- A stop behind a motor's magnet rotor, in case its press fit on the shaft slips. Datum: the rotor's rear face.
- Shaft: 28.04 mm in diameter, running 6 mm past the rotor to a ball bearing, which the stop must not touch.
- Rotor: 47 mm outside, 0.2 kg, with permanent magnets. At its front it rests on a shaft collar of 31.4 mm.
- Fixed windings begin at 50 mm diameter.
- Speed 3,630 rpm. Axial load: shocks of 50 times the rotor's weight, about 100 N.
- It goes on after the rotor and is never taken off. Yearly number: 3,000.

A thread or a circlip groove would cut into the shaft for a load of only 100 N. A plain ring, bonded on, is enough.

The bore is 28.1 mm, which leaves 0.03 mm all round for retaining compound. The ring is 3.5 mm long, and 3.2 mm without the bore's chamfer, so the bond covers π × 28.1 × 3.2 = 282 mm² and 100 N gives 0.35 MPa. The ring ends 2.5 mm short of the bearing, which keeps squeezed-out compound away from it.

The wall is 1.7 mm, about as high as the collar at the front, so the rotor is held alike at both ends. Stainless 304 is practically non-magnetic and does not lead the magnets' field off to the side. It is turned from tube. The face toward the rotor stays sharp for full contact, and the far end is chamfered.

The model, in CadQuery:

```python
"""Large rotor sleeve. The rotor's rear face lies at z = 3, and the sleeve runs from there toward +z."""

import cadquery as cq

EDGE = 0.3
PRESS = 0.04
GLUE_GAP = 0.06

journal = 25
rotor_seat = journal + 3
stator_z = -22
stack = 25

SLEEVE_LENGTH, SLEEVE_WALL = 3.5, 1.7

bore, z = (rotor_seat + PRESS + GLUE_GAP) / 2, stator_z + stack

result = (
    cq.Workplane("XY", origin=(0, 0, z))
    .circle(bore + SLEEVE_WALL)
    .circle(bore)
    .extrude(SLEEVE_LENGTH)
    .faces(">Z")
    .edges()
    .chamfer(EDGE)
)
```
